A motor's front bearing must not move along its housing. This piece clamps the bearing's outer ring from the inner side.

The bearing is 45 × 100 × 25 mm. Its outer ring starts at 82 mm diameter, and the seal and inner ring inside that must stay free. The ring stands 0.15 mm proud of the hub. The hub's face reaches 136 mm diameter and has four M5 threads on a 121 mm circle, at 90°. A 55 mm shaft passes through.

Thrust is 700 N toward the piece. It works inside the sealed motor at up to 100 °C, 600 a year.

A flat ring does the whole job, so I laser cut it from 4 mm S235, tumble off the burrs and zinc plate it.

The 88 mm bore clears the bearing's seal and bears on the outer 6 mm of the ring, less its corner. The outside is 134 mm, just inside the hub's face. Four 5.5 mm holes take the M5 screws.

The plate first meets the bearing, since that stands 0.15 mm proud, so the screws clamp it before the hub. A bearing of this size may be up to 0.12 mm under its nominal width, which leaves only 0.03 mm for error in the seat's depth. The plate goes on the shaft before the bearing, so measure the bearing's width and the seat's depth before that, and face the hub back if the ring would stand less than 0.05 mm proud. Under 700 N the plate bends most midway between screws. Cut there across a diameter, each half takes 350 N from the bearing, centred 29.9 mm from the cut, and its two screws hold it 42.8 mm from the cut. That is 350 × 12.9, about 4,500 N mm, on two sections of 23 × 4²/6 = 61 mm³ each, which makes 37 MPa. Pulling the plate down to the hub dishes it by 0.15 mm in the 14 mm or so from screw circle to bearing, which adds about 206,000 × 0.0107 × 2 / 44 = 100 MPa at the bore. S235 has margin for both.

CAD program (CadQuery, mm):

```python
"""Bearing retainer."""

import cadquery as cq

CLEARANCE = {3: 3.4, 4: 4.5, 5: 5.5, 6: 6.6, 8: 9}
SHOULDER_BORE = 88
RETAINER_D, RETAINER_T, RETAINER_PCD = 134, 4, 121

result = (
    cq.Workplane("XY")
    .circle(RETAINER_D / 2)
    .circle(SHOULDER_BORE / 2)
    .polarArray(RETAINER_PCD / 2, 45, 360, 4)
    .circle(CLEARANCE[5] / 2)
    .extrude(RETAINER_T)
)
```
